Both sides of a robot's wrist are open for their gears and need closing: 3,000 covers a year, one design for both sides.

Measure outward from the wrist's flat side face, which is round, 114 mm across, with a 95 mm opening. A gasket keeps the cover 0.85 mm off the face. Six M3 threads lie on a 105 mm circle, evenly spaced. Inside, a gear of 92.4 mm turns and stands 2.5 mm proud of the face. On its middle, screw heads within a 34 mm circle stand 8.5 mm proud.

The face lies 62 mm from the forearm's roll axis, and the whole wrist must roll inside a 200 mm port. It holds oil inside and gets splashed outside. Nothing should catch on machine doors.

The gear and the screw heads turn under the cover, so its inside follows them in two steps. A recess of 96 mm, 2.5 deep, clears the gear, and a pocket of 38 mm, 8.5 deep, clears the heads. With the gasket, both have 0.85 mm to spare.

Outside, the rim is 114 mm across and 5.5 mm thick. A boss that tapers from 70 to 60 mm rises to 10.5 mm over the pocket and leaves a 2 mm roof. The corner that counts for the port is the rim's: √(68.4² + 57²) = 89 mm from the roll axis, so 178 mm across. A flat cover deep enough for the screw heads would carry its full width further out.

The rim's edges are broken by 0.5 mm, so it presses the gasket over 8 mm, with the screws in the middle of that band. They are countersunk, so nothing stands out. Every surface is round, so the cover is turned from 6061-T6, drilled and painted.

CAD program (CadQuery, mm):

```python
"""Wrist cover. z points outward from its underside, which lies 0.85 mm off the wrist's face."""

import cadquery as cq

BREAK = 0.5
CLEAR = {3: 3.4, 4: 4.5, 5: 5.5, 6: 6.6, 8: 9, 10: 11, 12: 13.5}
FORK_R = 57
COVER_CIRCLE = 105

# half section (radius, z), square edges broken
outside = [
    (FORK_R - BREAK, 0),
    (FORK_R, BREAK),
    (FORK_R, 5.5 - BREAK),
    (FORK_R - BREAK, 5.5),
    (70 / 2, 5.5),
    (60 / 2, 10.5),
]
inside = [
    (96 / 2 + BREAK, 0),
    (96 / 2, BREAK),
    (96 / 2, 2.5),
    (38 / 2 + BREAK, 2.5),
    (38 / 2, 2.5 + BREAK),
    (38 / 2, 8.5),
    (0, 8.5),
    (0, 10.5),
]

piece = (
    cq.Workplane("XZ")
    .polyline(outside + inside[::-1])
    .close()
    .revolve(360, (0, 0, 0), (0, 1, 0))
)

# countersunk screw holes round the rim
result = (
    piece.copyWorkplane(cq.Workplane("XY", origin=(0, 0, 5.5)))
    .polarArray(COVER_CIRCLE / 2, 30, 360, 6)
    .cskHole(CLEAR[3], 6.72, 90)
)
```
